A thin steel gear cup drives a robot's wrist. Its boss is clamped to the output flange by six M2 screws, and we need the piece inside the cup that these screws pull against.

Datum: the boss's inner face. The boss is Ø17.5, and a Ø7 tube passes through its centre. The screws come from the flange side on a Ø12.5 circle, every 60°; their heads seat 13 mm before the datum. Two hollow Ø2 pins on the same circle, midway between screws at 30 and 210°, are driven in from the flange side. They need a stop, and the gear's grease must not escape through them.

A spinning nut stands 7.9 mm behind the datum, and the cup is pushed 0.7 mm towards it during assembly. Nobody can hold the piece while the screws are tightened. The joint passes 11 N m, and up to 21 when its brake slips. 6,000 a year.

Six loose nuts could not be held inside the closed cup, so one ring carries all six threads. It is bonded to the boss beforehand, which stops it turning while the screws are driven.

It is turned from C45 bar, Ø17.5 like the boss, with a Ø7.4 bore that stays clear of the tube. About 1.5 mm of metal remains on either side of each thread. Steel lets M2 threads hold in a short length: the ring is 3 mm thick, 1.5 diameters, and standard 16 mm screws end flush with its back. That leaves 4.9 mm to the spinning nut, ample for the 0.7 mm push.

There are no holes at the two pin positions. The plain face stops the pins as they are driven home and shuts their hollow ends against the grease.

The model, in CadQuery:

```python
"""Small clamp ring."""

import cadquery as cq

boss, tube = 17.5, 7
cup_pcd, cup_screws, cup_screw = 12.5, 6, 2
clamp_t = 3

result = (
    cq.Workplane("XY")
    .circle(boss / 2)
    .extrude(clamp_t)
    .edges("<Z")
    .chamfer(0.3)
    .faces(">Z")
    .workplane()
    .hole(tube + 2 * 0.2)
    .polarArray(cup_pcd / 2, 0, 360, cup_screws)
    .hole(cup_screw)
)
```
